- Couples a small reducer to the flange of a universal joint, on a robot axis that turns a tool. Rated torque 12 N m, peak 16, reversing.
- Datum: the reducer's output face, pointing down. The output is 40 mm across and stands 3 mm proud of its housing. It has M5 threads on a 31.5 mm circle, 45° apart, with a 5 mm pin hole in place of one, and a 20 mm recess, 7 deep.
- The joint's flange is 60 mm across, with a 43.97 mm pilot, 2 mm high, and four clearance holes for M4 on a 52 mm circle.
- An M8 cap screw's head, 13 mm across and 8 high, stands out of the pilot's centre.
- The joint must come off from below without disturbing the reducer.
- Keep it short, as its length is lost to the shaft below. It hangs over the goods.
- 300 a year.

Two screw patterns have to fit in one short disc, so I nest them. The part is 60 mm across and 9 thick, turned from 303 stainless, which machines freely and needs no coating over the goods.

On the reducer's side a thin rim, 2.5 mm high, closes round the 40 mm output and centres on it, 0.5 mm short of the housing. On the other side a 44 mm recess takes the joint's pilot.

A 6.5 mm web is left between them. Four countersunk M5 screws hold it to the reducer and lie flush under the pilot. At 5 kN each they grip 4 × 5,000 × 0.12 × 0.0158 = 38 N m by friction, over twice the peak. A 5 mm pin hole clocks the flange.

The four M4 threads lie outside the recess, so the joint comes off alone. A 14 mm hole clears the M8 head, whose last millimetre reaches into the reducer's own recess.

CAD program (build123d, mm):

```python
"""Drive flange. z = 0 is the face that takes the joint's flange, and z points down; the reducer's output face lies at z = -9."""

import math
from collections import namedtuple
from types import SimpleNamespace
from build123d import *

Z = Vector(0, 0, 1)
PITCH = {2.5: 0.45, 3: 0.5, 4: 0.7, 5: 0.8, 6: 1, 8: 1.25, 10: 1.5}
CLEAR = {2.5: 2.9, 3: 3.4, 4: 4.5, 5: 5.5, 6: 6.6, 8: 9}
LEAD = 0.5
SLIP = 0.03
SMALL = SimpleNamespace(
    ratio=10, output=40, recess=20, output_circle=31.5, output_m=5, places=8, nose=3, pilot=64, seat=20, flange=86, flange_t=4, circle=79, m=4,
    body=60, adapter=55, length=80, square=60, motor_circle=70, motor_m=5, motor_pilot=50, motor_flange=7,
    shaft=14, shaft_length=28, rotor=32, stator=62, brake=33, encoder=25, encoder_d=54)
DRIVE_FLANGE_D, DRIVE_FLANGE_T, DRIVE_RIM_D, DRIVE_FLANGE_RIM = 60, 9, 46, 2.5
YOKE_PILOT_D = 44
YOKE_PILOT_H = 2
YOKE_FLANGE_CIRCLE = 52
YOKE_FLANGE_M = 4
YOKE_HEAD_ROOM = 14
DRIVE_RECESS = YOKE_PILOT_H + 0.5
Bore = namedtuple("Bore", "at along d depth kind through sink bore", defaults=("drill", True, 0, None))


def polar(r, angle, z=0):
    return Vector(r * math.cos(math.radians(angle)), r * math.sin(math.radians(angle)), z)


def circle_of(d, count, start=0, z=0):
    return [polar(d / 2, start + 360 * k / count, z) for k in range(count)]


def tapped(points, along, m, depth, through=False):
    return [Bore(Vector(p), along, m, depth, "tap", through) for p in points]


def clearance(points, along, m, depth, sunk=False, bore=None):
    return [Bore(Vector(p), along, CLEAR[m], depth, sink=2.24 * m * sunk, bore=bore) for p in points]


def reamed(points, along, d, depth, through=True):
    return [Bore(Vector(p), along, d, depth, "ream", through) for p in points]


DRIVE_FLANGE_HOLES = clearance(circle_of(SMALL.output_circle, 4, 45, -DRIVE_RECESS), -Z, SMALL.output_m, DRIVE_FLANGE_T - DRIVE_RECESS, sunk=True)
DRIVE_DOWEL_HOLES = reamed([polar(SMALL.output_circle / 2, -90, -DRIVE_RECESS)], -Z, SMALL.output_m, DRIVE_FLANGE_T - DRIVE_RECESS)
DRIVE_YOKE_HOLES = tapped(circle_of(YOKE_FLANGE_CIRCLE, 4), -Z, YOKE_FLANGE_M, DRIVE_FLANGE_T, True)


def land(d, z0, z1, first=0.0, last=0.0):
    """A diameter from z0 to z1, with a chamfer at either end (negative in a bore)."""
    r = d / 2
    return ([(r - first, z0)] if first else []) + [(r, z0 + abs(first)), (r, z1 - abs(last))] + ([(r - last, z1)] if last else [])


Outline = namedtuple("Outline", "outside inside", defaults=((),))
DRIVE_RIM_END = -DRIVE_FLANGE_T - DRIVE_FLANGE_RIM
DRIVE_FLANGE = Outline(land(DRIVE_RIM_D, DRIVE_RIM_END, -DRIVE_FLANGE_T) + land(DRIVE_FLANGE_D, -DRIVE_FLANGE_T, 0, 0, LEAD),
                       land(SMALL.output + SLIP, DRIVE_RIM_END, -DRIVE_FLANGE_T, -LEAD) + land(YOKE_HEAD_ROOM, -DRIVE_FLANGE_T, -DRIVE_RECESS)
                       + land(YOKE_PILOT_D, -DRIVE_RECESS, 0, 0, -0.3))


def turn(outside, inside=(), mode=Mode.ADD):
    """Revolves an outline about z, less its bore."""
    for outline, how in ((outside, mode), (inside, Mode.SUBTRACT))[:1 + bool(inside)]:
        points = [(0, outline[0][1]), *outline, (0, outline[-1][1]), (0, outline[0][1])]
        with BuildSketch(Plane.XZ, mode=Mode.PRIVATE) as half:
            with BuildLine():
                for a, b in zip(points, points[1:]):
                    if len(b) == 3:
                        RadiusArc(a[:2], b[:2], -b[2])
                    elif math.dist(a[:2], b) > 1e-6:
                        Line(a[:2], b)
            make_face()
        revolve(half.sketch, Axis.Z, mode=how)


def pilot(hole):
    """Diameter and depth of the drill that goes before a tap or reamer."""
    if hole.kind == "tap":
        return math.ceil(round(10 * (hole.d - PITCH[hole.d]), 3)) / 10, hole.depth + 3 * PITCH[hole.d]
    return (round(hole.d - 0.2, 1), hole.depth + 1) if hole.kind == "ream" else (hole.d, hole.depth)


def drill(holes):
    for h in holes:
        r, deep = h.d / 2, h.depth
        steps = [(r, 0), (r, deep)]
        if h.sink:
            steps[:1] = [(h.sink / 2, 0), (r, h.sink / 2 - r)]
        if h.bore:
            steps[:1] = [(h.bore[0] / 2, 0), (h.bore[0] / 2, h.bore[1]), (r, h.bore[1])]
        if h.kind in ("tap", "ream") and not h.through:
            r, deep = pilot(h)[0] / 2, pilot(h)[1]
            steps += [(r, h.depth), (r, deep)]
            deep += 0.36 * r
        half = Face(Wire.make_polygon([(0, 0, 0), *((x, 0, z) for x, z in steps), (0, 0, deep)]))
        add(Plane(h.at, z_dir=h.along) * Solid.revolve(half, 360, Axis.Z), mode=Mode.SUBTRACT)


outline = DRIVE_FLANGE
holes = DRIVE_FLANGE_HOLES + DRIVE_DOWEL_HOLES + DRIVE_YOKE_HOLES

with BuildPart() as piece:
    turn(*outline)
    drill(holes)

result = piece.part
```
